Four of these carry a benchtop liquid aspirator and keep it from sliding. Each goes into a 7 mm hole in the stand's floor, a 2 mm steel sheet whose underside must stand 9 mm above the bench.

Full, the product weighs 6.8 kg. On an uneven bench two feet may carry it all, so allow 6.8 × 9.81/2 = 33 N on each.

Under the floor there is room for 9 mm round the hole's axis, before the sheet bends up. Above the floor the same radius is free to a height of 20 mm. The feet are fitted by hand after the stand is finished, with both sides of the floor within reach, and must stay on when the stand is lifted. Spilt ethanol and wiping reach them. The yearly need is 12,000.

A rubber foot can hold itself in the sheet, so it needs no screw or glue. It is compression moulded in NBR, in a mould split along the stem, which frees the groove behind the barb.

The groove is 7 mm across and 2 mm long, to fit hole and sheet. The barb above it is 9 mm across, so it must squeeze in by 1 mm all round to pass the hole, and it springs out on top. A tail about 5.5 mm thick slips through first. It ends 11 mm above the floor, where fingers or pliers can pull the barb through.

The pad is 9 mm high, which sets the floor's height. It widens from 13.6 mm at the bench to 16 mm under the sheet. With its lower edge rounded, about 110 mm² stays flat on the bench: 33 N/110 mm² = 0.3 MPa, a light load for the rubber.

CAD program (CadQuery, mm):

```python
"""Foot."""

import cadquery as cq

SHEET = 2
FOOT_H = 9
FLOOR = FOOT_H + SHEET
FOOT_HOLE = 7
FOOT_D, FOOT_BARB, FOOT_STEM = 16, 9, 11

# its barb is pulled up through the floor
foot = (
    cq.Workplane("XZ")
    .polyline([
        (0, 0), (FOOT_D / 2 - 1.2, 0), (FOOT_D / 2, FOOT_H), (FOOT_HOLE / 2, FOOT_H), (FOOT_HOLE / 2, FLOOR), (FOOT_BARB / 2, FLOOR),
        (FOOT_BARB / 2, FLOOR + 1), (2.9, FLOOR + 5), (2.7, FLOOR + FOOT_STEM), (0, FLOOR + FOOT_STEM),
    ])
    .close()
    .revolve(360, (0, 0, 0), (0, 1, 0))
    .faces("<Z or >Z")
    .edges("%CIRCLE")
    .fillet(1)
)

result = foot
```
